- Half of a click mechanism in the hinge of a toy drone's folding arm. It stays still; a second cam turns with the arm and is pressed on it by a spring, 9.3 N seated and rising 4.5 N for each millimetre of lift.
- Datum: the hinge axis and the flat face of the hub's cheek.
- Cheek: has a slot 2.06 wide, open at the top, with its floor 1.6 above the axis and at least 1 deep.
- Through the middle: a 2.0 steel pin.
- Around it: the arm's barrel, bore 6.0, turns on this part.
- Turning cam: acetal, 5.85 across, 1.85 thick, its notches cut to suit. Both cams, lifted apart, share 3.85 of length.
- Two rest positions, 88° apart. In the open one the arm meets its stop 6° before the notch is fully home.
- An open arm must take at least 7.7 mJ to knock out.
- Greased for life; 400,000 a year.

The knock-out energy sets the tooth height. With 1.0 mm of lift, the open position, 6° short of home, already stands 0.18 mm up the flank. The remaining 0.82 mm at a mean 12 N stores 9.8 mJ, above the 7.7 asked, before friction helps.

Two opposite teeth share the load and keep the cam from tipping. Each flank rises over 32.5°, about 38° of slope at mid-radius: steep enough to hold, and still possible to turn by hand.

The disc is 5.95 mm across, to run in the barrel's 6.0 mm bore, and 0.85 mm thick. With the teeth, the other cam and full lift, the stack is about 3.7 mm of the 3.85 available.

A lug 2 mm wide drops into the cheek's slot and stops rotation. PA6 is tough in so small a tooth and runs well on acetal. It is injection moulded, with the gate on a small flat that touches nothing.

CAD program (build123d, mm):

```python
"""Fixed cam. The hinge axis is z, the face on the cheek is z = 0, and -y points up in the drone."""

import math
from build123d import *

FOLD = 88
CAM_BORE = 2.1
FIXED_CAM_D = 5.95
CAM_T = 0.85
CAM_TOOTH_R, CAM_LIFT, CAM_TIP, CAM_FLANK = (1.6, 2.85), 1.0, 6, 32.5  # degrees of tip and flank; the flank rises at 38 degrees
CAM_LEAD = 6  # the open notch lies so many degrees past the stop, so the spring presses the arm against it
CAM_KEY_AT = 18
CAM_LUG_W = 2
CAM_LUG_H = 0.85
CAM_LUG_R = (1.65, 2.75)
UP = (Align.CENTER, Align.CENTER, Align.MIN)


def polar(radius, angle):
    return radius * math.cos(math.radians(angle)), radius * math.sin(math.radians(angle))


def level(z):
    return Plane.XY.offset(z)


def across(y):
    """Sketch plane (x, z) at y; it extrudes toward -y."""
    return Plane.XZ.offset(-y)


def cam_tooth(inner, outer):
    """A ridge along x with helical flanks, standing on z = 0."""
    with BuildPart() as tooth:
        for step in range(5):
            half = CAM_TIP / 2 + CAM_FLANK * (1 - step / 4)
            with BuildSketch(level(CAM_LIFT * step / 4)):
                Polygon(polar(inner / 2, -half), polar(2 * outer, -half), polar(2 * outer, half), polar(inner / 2, half), align=None)
        loft()
        with BuildSketch():
            Circle(outer)
            Circle(inner, mode=Mode.SUBTRACT)
        extrude(amount=CAM_LIFT, mode=Mode.INTERSECT)
    return tooth.part


with BuildPart() as cam:
    Cylinder(FIXED_CAM_D / 2, CAM_T, align=UP)
    with Locations((0, 0, CAM_T)), PolarLocations(0, 2, (FOLD - CAM_LEAD) / 2 - CAM_KEY_AT):
        add(cam_tooth(*CAM_TOOTH_R))
    with Locations((0, -CAM_LUG_R[0], 0)):
        Box(CAM_LUG_W, CAM_LUG_R[1] - CAM_LUG_R[0], CAM_LUG_H, align=(Align.CENTER, Align.MAX, Align.MAX))
    split(bisect_by=across(-CAM_LUG_R[1]), keep=Keep.BOTTOM)  # a flat for the gate
    Hole(CAM_BORE / 2)

result = cam.part
```
